A retracting aircraft leg needs a hinge piece that turns a sliding pin's motion into 75 degrees of swing, from 1.5 degrees above level to 73.5 below. Measured from the hinge axis, a 7.9 mm cross pin slides 23 mm along a level line 15 mm above, centred over the hinge, and an M4 screw runs through the pin along that line and ends 16 mm beyond the hinge, on the leg's side. The hinge is a 5 mm shoulder screw in a bronze bush, 8 mm outside and 16 mm long, between cheeks 17 mm apart. The leg's axis passes 6.5 mm above the hinge when level; its end has a 10 mm stub, 14 mm long, whose shoulder seats 34 mm out, and a 3 mm cross pin 27 mm out. A hard landing brings 14 N m. We need 80 a year.

The fork stands upright at mid-stroke, so the pin works 11.5 mm to each side and has the same leverage at both ends. That sets the fork 36 degrees off the square to the leg.

At the ends the pin sits 18.9 mm from the hinge and pushes with 14 / 0.0189 = 740 N. The fork's sides are 3.5 mm thick beside an 8 mm slot, and 11.8 mm wide in all after a 5 mm gap for the screw. Bending there is about 135 MPa, which 7075 aluminium carries with a good margin.

The body is 16.8 mm wide, 0.1 mm clear of each cheek. Fork and bush seat are milled in one set-up to keep them parallel; the stub's socket is reamed in a jig. At its mouth it has 3 mm of wall above and below. The upper wall thins to 0.9 mm at the socket's inner end, where a landing presses on the thicker lower side.

CAD program (build123d, mm):

```python
"""Trunnion. The pivot is Y and the fork points along Z."""

import math
from build123d import *

TUBE_D = 25
PRESS = 0.02
HINGE_Z = -6.5
LEG_RISE, LEG_SWING = 1.5, 75
LEVER = 15  # from the hinge up to the lead screw
LEVER_LEAN = LEG_SWING / 2 - LEG_RISE  # between the fork and the square to the leg
TRUNNION_W, TRUNNION_R, TRUNNION_L, TRUNNION_H, TRUNNION_NECK = 16.8, 7.5, 34, 16, 3
FORK_W, FORK_L, FORK_GAP, FORK_ROOT = 2 * TRUNNION_R, 21, 5, 10
SLOT_W = 8
BUSH_D = 8
STUB_D, STUB_L, STUB_PIN_X, CROSS_PIN_D = 10, 14, 27, 3
HANGING = (Align.CENTER, Align.CENTER, Align.MAX)


def polar(r, angle, across=0):
    """The point r out along a direction, and so far to its left."""
    c, s = math.cos(math.radians(angle)), math.sin(math.radians(angle))
    return (r * c - across * s, r * s + across * c)


def either_side(apart):
    return (-apart / 2, apart / 2)


def cross_hole(at, along, d, length=2 * TUBE_D):
    with Locations(Plane(at, z_dir=along)):
        Cylinder(d / 2, length, mode=Mode.SUBTRACT)


TRUNNION_LEG = Rot(0, LEVER_LEAN, 0) * Pos(0, 0, -HINGE_Z)  # in the trunnion: the leg's axis is this frame's X


def fork_gap():
    """Where the lead screw passes through the fork."""
    with BuildSketch(Plane.XY.offset(FORK_ROOT)) as gap:
        SlotCenterToCenter(FORK_W + 2 * FORK_GAP, FORK_GAP)
    return gap.sketch


end = [polar(TRUNNION_L, -LEVER_LEAN, -HINGE_Z + side) for side in either_side(TRUNNION_H)]
socket = Plane(TRUNNION_LEG * Pos(TRUNNION_L, 0, 0) * Rot(0, 90, 0))
with BuildPart() as trunnion:
    with BuildSketch(Plane.XZ) as side:
        Circle(TRUNNION_R)
        Rectangle(FORK_W, FORK_L, align=(Align.CENTER, Align.MIN))
        Polygon((0, 0), polar(TRUNNION_R, -LEVER_LEAN - 72), *end, polar(-2, -LEVER_LEAN, -HINGE_Z + TRUNNION_NECK), align=None)
        fillet(side.vertices().sort_by_distance((FORK_W / 2, FORK_ROOT, 0))[0], 3.5)
        with Locations((0, FORK_L)):
            SlotCenterToCenter(2 * (FORK_L - LEVER) + 1, SLOT_W, rotation=90, mode=Mode.SUBTRACT)
    extrude(amount=TRUNNION_W / 2, both=True)
    extrude(fork_gap(), FORK_L, mode=Mode.SUBTRACT)
    cross_hole((0, 0, 0), (0, 1, 0), BUSH_D)
    with Locations(socket):
        Cylinder(STUB_D / 2, STUB_L + 1, align=HANGING, mode=Mode.SUBTRACT)
    cross_hole((TRUNNION_LEG * Pos(STUB_PIN_X, 0, 0)).position, (0, 1, 0), CROSS_PIN_D - PRESS)

result = trunnion.part
```
